We need 400 right-hand side walls a year for the cradle that tilts a 500 kg welding table. From the tilt axis, y rearward and z up, a toothed sector lies flat on the outer face and brings up to 1,880 N m. It also carries this side's trunnion, and with it about half the weight of cradle and load, up to 3.7 kN. Its M10 screws are at (−161.6, −16.8), (157.7, −39.1), (−64.2, −57.7) and (55.5, −66.0). Its pins are a 10 mm dowel at (−108.2, −42.6) and an 8 mm shank, 11 mm long, at (101.3, −57.2). It must run true with a trunnion in the opposite wall. Inside, a steel deck meets the wall from y −130 to 180, top at z 74, and a 5 mm rear wall stands behind it, down to z −94. Thin covers close the front at y −176, the underside at z −94, and the top at z 94, which slopes to the deck behind y −105. Nothing may reach 220 mm from the axis.

The wall passes the sector's torque into the welded cradle, so it is 12 mm S235, laser cut. If the two pins alone took 1,880 N m over their 210 mm spacing, each would carry 9 kN, and the weight on the sector's trunnion adds about 2 kN to each. On the 8 mm shank that presses the plate with 11,000 / (8 × 11) = 125 MPa, which is safe against S235's yield of 235 MPa, and the four M10 screws add friction.

Pin and screw holes are machined after welding, in line with the trunnion's seat opposite. Drilled earlier, they would move as the welds shrink.

The outline follows the covers, with a 22° ramp from z 94 down to the deck's level. The farthest corner lies 208 mm from the axis, inside the 220 mm limit. The covers screw straight into the plate's edges with M4 threads 10 mm deep: two in front, one on top and two below. The 12 mm edge has room for them, so no brackets are needed.

The part in FreeCAD (millimetres):

```python
"""Right cheek."""

from math import atan2, cos, degrees, hypot, radians, sin, tan

import FreeCAD as App
import Part
from FreeCAD import Vector


def polar(radius, angle):
    return Vector(radius * cos(radians(angle)), radius * sin(radians(angle)), 0)


def turned(points, angle):
    return [polar(hypot(x, y), degrees(atan2(y, x)) + angle) for x, y in points]


PITCH = {3: 0.5, 4: 0.7, 5: 0.8, 6: 1, 8: 1.25, 10: 1.5, 12: 1.75}
TAP_DRILL = {3: 2.5, 4: 3.3, 5: 4.2, 6: 5, 8: 6.8, 10: 8.5, 12: 10.2}
SECTOR_TURN = -4
SECTOR_SCREWS = [(-160, -28), (160, -28), (-60, -62), (60, -62)]
SECTOR_DOWELS = [(-105, -50), (105, -50)]
DOWEL_D = 10
DIAMOND_SHANK_D = 8
SIDE_T = 12
CRADLE_FRONT, CRADLE_REAR, CRADLE_BOTTOM = -176, 185, -94
DECK_TOP = 74
HOOD_Z, HOOD_BACK, RAMP = 94, -105, 22
RAMP_FOOT = HOOD_BACK + (HOOD_Z - DECK_TOP) / tan(radians(RAMP))
SHEET_R = 2
PANEL_SCREW_ZS, HOOD_SCREW_Y, FLOOR_SCREW_YS = (84, -80), -146, (-130, 140)
EDGE_TAP = 10


def holes(part, points, d, depth, direction):
    for point in points:
        part = part.cut(Part.makeCylinder(d / 2, depth, point, direction))
    return part


def drilled(part, points, d, depth, direction):
    """Blind holes that end in the drill's point."""
    part = holes(part, points, d, depth, direction)
    for point in points:
        part = part.cut(Part.makeCone(d / 2, 0, d / 2 / tan(radians(59)), point + direction * depth, direction))
    return part


def tapped(part, points, size, depth, direction):
    part = holes(part, points, size, depth, direction)
    return drilled(part, points, TAP_DRILL[size], depth + 3 * PITCH[size], direction)


def cradle_side():
    """Drawn in the cradle's (y, z)."""
    middle = SIDE_T / 2
    corners = [
        Vector(CRADLE_FRONT, CRADLE_BOTTOM, 0),
        Vector(CRADLE_REAR, CRADLE_BOTTOM, 0),
        Vector(CRADLE_REAR, DECK_TOP, 0),
        Vector(RAMP_FOOT, DECK_TOP, 0),
        Vector(HOOD_BACK, HOOD_Z, 0),
        Vector(CRADLE_FRONT, HOOD_Z, 0),
    ]
    part = Part.Face(Part.makePolygon(corners + corners[:1])).extrude(Vector(0, 0, SIDE_T))
    bend = Vector(HOOD_BACK, HOOD_Z, middle)
    part = part.makeFillet(SHEET_R, [e for e in part.Edges if (e.CenterOfMass - bend).Length < 0.001])

    part = tapped(part, [Vector(CRADLE_FRONT, z, middle) for z in PANEL_SCREW_ZS], 4, EDGE_TAP, Vector(1, 0, 0))
    part = tapped(part, [Vector(HOOD_SCREW_Y, HOOD_Z, middle)], 4, EDGE_TAP, Vector(0, -1, 0))
    part = tapped(part, [Vector(y, CRADLE_BOTTOM, middle) for y in FLOOR_SCREW_YS], 4, EDGE_TAP, Vector(0, 1, 0))
    return part


part = cradle_side()
part = holes(part, turned(SECTOR_SCREWS, SECTOR_TURN), 10, SIDE_T, Vector(0, 0, 1))
for point, d in zip(turned(SECTOR_DOWELS, SECTOR_TURN), (DOWEL_D, DIAMOND_SHANK_D)):
    part = holes(part, [point], d, SIDE_T, Vector(0, 0, 1))

result = part
Part.show(result)
```
